A hoist's rope drum slides onto a gearbox shaft. This part keeps it there.

- Datum: the drum hub's end face, on the shaft's axis.
- Hub: 58 mm outside diameter, 32 mm bore. A 10 mm keyway reaches 19.3 mm from the axis.
- Shaft: ends 2 mm below the datum and has a central M12 thread.
- A 6 mm pin stands out of the hub's face, 22.5 mm from the axis and opposite the keyway. It drives a limit switch and must stay free.
- Room: a fixed 64 mm opening surrounds the hub's end. The switch's fork turns 20.5 mm above the datum.
- The rope pulls almost square to the shaft, so there is little end thrust.
- Inside a closed housing; 150 a year.

The shaft ends 2 mm inside the hub, so a disc on the hub's face can pull the drum home without touching the shaft. It is 58 mm across, like the hub, and clears the opening round it by 3 mm. A 13 mm hole takes the M12 screw.

The disc has to span the 32 mm bore between screw head and hub, so it is 6 mm thick. With a 12 mm screw head on top, 2.5 mm are left below the switch's fork. The disc does not bear the full 80 N m of a class 8.8 M12 screw: that pulls with about 40 kN, and the slotted disc folds at about 31 kN. So the screw is tightened to 20 N m and set with thread-locker; its 10 kN are ample against the little end thrust.

The pin needs a way through. A closed hole would leave a bridge of only 3.2 mm to the rim, so the 6.6 mm slot runs out through the edge.

All of this is a flat outline: laser-cut S235, deburred and zinc-plated.

The model, in CadQuery:

```python
"""Drum washer. Its notch passes the pin that turns the limit switch."""

import cadquery as cq

CLEAR = {3: 3.4, 4: 4.5, 5: 5.5, 6: 6.6, 8: 9, 10: 11, 12: 13, 16: 17.5}  # clearance holes for metric screws, by thread size
DRUM_HUB_D = 58
END_WASHER_T = 6
DRIVER_AT = (-22.5, 0)


def ring(bore, outside, low, high):
    return (
        cq.Workplane("XY")
        .workplane(offset=low)
        .circle(outside / 2)
        .circle(bore / 2)
        .extrude(high - low)
    )


def make_end_washer():
    return ring(CLEAR[12], DRUM_HUB_D, 0, END_WASHER_T)


notch_length = 2 * (DRIVER_AT[0] + DRUM_HUB_D / 2) + CLEAR[6]
notch = (
    cq.Workplane("XY")
    .center(-DRUM_HUB_D / 2, 0)
    .slot2D(notch_length, CLEAR[6])
    .extrude(END_WASHER_T)
)

result = make_end_washer().cut(notch)
```
